An optical encoder has no bearing of its own; this hub carries its glass disc on the motor's shaft. Stations run rearward from the housing's end face.

The shaft's stub is 5.99 in diameter and ends at 4.5, with an M3 thread 7 deep. A shim on its shoulder gives the hub a stop at 0.8. The disc is 30 across, 1 thick, with a 12 bore, and its front face belongs at 6.0. It is centred by its tracks, at 12.5 radius, before it is bonded. The lamp in front of it reaches in to 10.1 radius, and the lamp's socket, which ends at 4.0, to 8.3. The hub passes a 13 hole between 0 and 1.2, and a 9 hole in the circuit board between 9.0 and 10.6. The cover's inside is at 20.5.

After the board is on, the fitter must turn the hub to the motor's poles with a spanner, then lock it with an M3 x 16 screw. It sees 5000 rpm and about 100 °C. We make 20,000 motors a year.

Any wobble here shows in the signal, so the 6 mm bore, the 12 mm sleeve and the face on the shim are turned in one chucking. The rest is turned from that sleeve. 6061 aluminium cuts cleanly and adds little inertia.

The disc rests on a flange 17 mm across, wide enough to keep it square and 1.6 mm short of the lamp. Its spigot is 11.4 mm in a 12 mm bore. That 0.3 mm all round lets the disc be moved until its tracks run true, and leaves room for elastic adhesive, since aluminium grows more than glass.

An 8.2 mm neck passes the board with 0.4 mm to spare and ends at 14.5 mm. Flats 7 mm apart and 3.5 mm long stand behind the board for the spanner. The end screw passes a 3.2 mm hole and has 6 mm of thread in the shaft. Its head ends at 17.5 mm, inside the cover.

The model, in CadQuery:

```python
"""Encoder hub. Its neck stands through the board. While direct current holds the rotor on a pole, a spanner on the flats turns it until the commutation
signal switches; the end screw then clamps it against the shim on the shaft's shoulder."""

import math
import cadquery as cq

LEAD_IN = 0.3
HOUSING_REAR = -113
STUB_D = 6
STUB_FROM = -113.5
CODE_DISC_BORE = 12
CODE_DISC_Z = 6
DISC_BOND = 0.3
ENCODER_HUB_D, ENCODER_FLANGE_D, DISC_SEAT_END, ENCODER_HUB_END, ENCODER_HUB_DEPTH, ENCODER_HUB_HOLE = 12, 17, 8, 14.5, 4.7, 3.2
NECK_D, NECK_AF, NECK_FLAT_L = 8.2, 7, 3.5
SHIM_T = 0.3


def tan(degrees):
    return math.tan(math.radians(degrees))


def profile(points, plane="XZ"):
    """A closed outline; on its usual plane the points are radius and z of a turned body."""
    return cq.Workplane(plane).polyline(points).close()


def encoder_hub_outline():
    start, end = HOUSING_REAR - STUB_FROM + SHIM_T, ENCODER_HUB_END
    sleeve, flange, seat, neck = ENCODER_HUB_D / 2, ENCODER_FLANGE_D / 2, CODE_DISC_BORE / 2 - DISC_BOND, NECK_D / 2
    return [(sleeve, start), (sleeve, CODE_DISC_Z - 1.5), (flange, CODE_DISC_Z - 1.5), (flange, CODE_DISC_Z), (seat, CODE_DISC_Z), (seat, DISC_SEAT_END - LEAD_IN),
            (seat - LEAD_IN, DISC_SEAT_END), (neck, DISC_SEAT_END), (neck, end - LEAD_IN), (neck - LEAD_IN, end)]


outline, bore = encoder_hub_outline(), STUB_D / 2
start, end = outline[0][1], outline[-1][1]
hole, drilled, floor = ENCODER_HUB_HOLE / 2, bore - 0.1, start + ENCODER_HUB_DEPTH
hub = profile([*outline, (hole, end), (hole, floor + (drilled - hole) * tan(31)), (drilled, floor), (drilled, floor - 0.5), (bore, floor - 0.5),
               (bore, start + 0.5), (bore + 0.5, start)]).revolve(360, (0, 0, 0), (0, 1, 0))
flats = (
    cq.Workplane("XY")
    .workplane(offset=end)
    .pushPoints([(0, -(NECK_AF + 2) / 2), (0, (NECK_AF + 2) / 2)])
    .rect(NECK_D, 2)
    .extrude(-NECK_FLAT_L)
)

result = hub.cut(flats)
```
